We need the carriage that sets a camera's height on the swinging arm of a remote head. Work from the clamping stud's axis, with heights upward from it, and from the arm's face.

The arm is 50 wide with a 12 mm track through its 10 mm thickness. A nut behind it fills the track to 6.5 deep. An M6 stud with a star knob and a 12 mm washer goes through the carriage into that nut. The carriage must also drop 18 mm on the stud without the nut moving. An M4 screw from behind, 54 up, holds its top to the arm; the nut is slotted for it.

On the camera side sits a bracket 35 wide, with M5 threads 11 mm each side of centre at 45 and 59 up. Its lip rests on the carriage's top edge at 66.

The camera pulls with 59 N at 142 mm from the arm's face, in every direction as the arm turns over. Volume is 150 a year.

Upright, the load tips the top of the carriage away from the arm with 59 × 0.142 = 8.4 N·m; turned over, it tips the bottom. A tall plate keeps both forces small. I make it 75 mm high, from 9 below the stud to 66 above. With its whole height on the arm, the upper M4 screw then takes 8.4 / 0.063 = 133 N, and the knob a similar pull when inverted. The largest pull comes with the arm level, when the load tips the carriage about its long edge and height doesn't help: the lever is half the 50 mm width, and the M4 screw and the stud share 8.4 / 0.025 = 336 N. Either bears over 1 kN alone.

It is milled from 6061, 50 wide like the arm and 12 thick. The M5 heads sink 5.5 mm into the arm side, below the sliding face, and leave 6.5 mm under them.

A tongue 11.9 wide and 3 high runs in the track, which has 3.5 mm of depth left beside the nut. It keeps the camera square while the knob is loose. A 6.2 mm slot gives the stud its 18 mm of travel, and the slot's ends are the stops. The tongue starts at 24 up, clear of the slot, and its extra thickness leaves 3.5 mm of metal beyond the blind M4 hole.

The part in build123d (millimetres):

```python
"""Slider. The origin lies on the stud's axis, with y up; z = 0 is the camera side, and the arm's face is at z = 12."""

import math
from build123d import *

PITCH = {2: 0.4, 2.5: 0.45, 3: 0.5, 4: 0.7, 5: 0.8, 6: 1, 8: 1.25}
TAP_DRILL = {2: 1.6, 2.5: 2.05, 3: 2.5, 4: 3.3, 5: 4.2, 6: 5, 8: 6.8}
CLEAR = {2: 2.4, 3: 3.4, 4: 4.5, 5: 5.5, 6: 6.6, 8: 8.5}
POINT = 140  # drill point
EDGE = 0.5
LOOSE = 0.2
ARM_W = 50
LOWER = 18  # a slot under the knob lets the slider down so much further, for a tall camera
TRACK_W, TONGUE_W, TONGUE_L, TONGUE_LOW, TONGUE_H = 12, 11.9, 68, 6, 3
SLIDER_T, SLIDER_LOW, SLIDER_H, SLIDER_R = 12, 9, 75, 4
SLIDER_SCREWS_X = 11
SLIDER_SCREWS_Y = (45, 59)
SLIDER_BORE = 9.5
SLIDER_SINK = 5.5
GIB_Y = 54
GIB_THREAD = 9.5
DOWN = Align.CENTER, Align.CENTER, Align.MAX


def at(origin, z=(0, 0, 1), x=None):
    """A place whose z points out of the face that it lies on."""
    return Location(Plane(origin, x_dir=x, z_dir=z))


def pilot_depth(d, thread):
    return thread + 2 * PITCH[d]


def point_length(d):
    return d / 2 / math.tan(math.radians(POINT / 2))


def drill(places, d, depth, point=False):
    with Locations(*places):
        Cylinder(d / 2, depth, align=DOWN, mode=Mode.SUBTRACT)
        if point:
            with Locations((0, 0, -depth)):
                Cone(0, d / 2, point_length(d), align=DOWN, mode=Mode.SUBTRACT)


def tap(places, d, thread):
    """A blind tapped hole over its tapping drill."""
    drill(places, d, thread)
    drill(places, TAP_DRILL[d], pilot_depth(d, thread), point=True)


def rounded(corners, plane=Plane.XY):
    """An outline through (x, y[, radius]) corners."""
    with BuildSketch(plane) as outline:
        with BuildLine():
            Polyline(*[corner[:2] for corner in corners], close=True)
        make_face()
        for x, y, *radius in corners:
            if radius:
                fillet(outline.vertices().sort_by_distance((x, y, 0))[0], radius[0])
    face = outline.sketch.face()
    return face if face.normal_at().dot(plane.z_dir) > 0 else -face


def rectangle(xs, ys, radius, plane=Plane.XY):
    return rounded([(xs[i], ys[j], radius) for i, j in ((0, 0), (1, 0), (1, 1), (0, 1))], plane)


def slot(start, end, width, plane=Plane.XY):
    """A round-ended slot between two centres."""
    middle = (Vector(start) + Vector(end)) / 2
    with BuildSketch(plane) as outline:
        SlotCenterPoint(middle, end, width)
    return outline.sketch.face()


def both(size):
    return -size / 2, size / 2


def break_edges(builder, axis=Axis.Z, ends=(0, -1)):
    """Chamfers the outer edges of the lowest and the highest face."""
    levels = builder.faces().filter_by(axis).group_by(axis)
    chamfer([edge for end in ends for face in levels[end] for edge in face.outer_wire().edges()], EDGE)


def tongue_outline(z, low):
    return slot((0, low + TRACK_W / 2), (0, TONGUE_L - TONGUE_LOW - TRACK_W / 2), TONGUE_W, Plane.XY.offset(z))


def slider_tongue():
    return tongue_outline(SLIDER_T, LOWER + TONGUE_LOW)


def slider_slot():
    """The slot's ends stop the knob's stud."""
    return slot((0, LOOSE / 2), (0, LOWER - LOOSE / 2), 6 + LOOSE)


def slider_outline():
    return rectangle(both(ARM_W), (-SLIDER_LOW, SLIDER_H - SLIDER_LOW), SLIDER_R)


SLIDER_GIB = [at((0, GIB_Y, SLIDER_T + TONGUE_H))]
SLIDER_HOLES = [at((x, y, SLIDER_T)) for x in (-SLIDER_SCREWS_X, SLIDER_SCREWS_X) for y in SLIDER_SCREWS_Y]

with BuildPart() as slider:
    extrude(slider_outline(), amount=SLIDER_T)
    break_edges(slider)
    extrude(slider_tongue(), amount=TONGUE_H)
    break_edges(slider, ends=(-1,))
    extrude(slider_slot(), amount=SLIDER_T, mode=Mode.SUBTRACT)
    tap(SLIDER_GIB, 4, GIB_THREAD)
    drill(SLIDER_HOLES, CLEAR[5], SLIDER_T)
    drill(SLIDER_HOLES, SLIDER_BORE, SLIDER_SINK)

result = slider.part
```
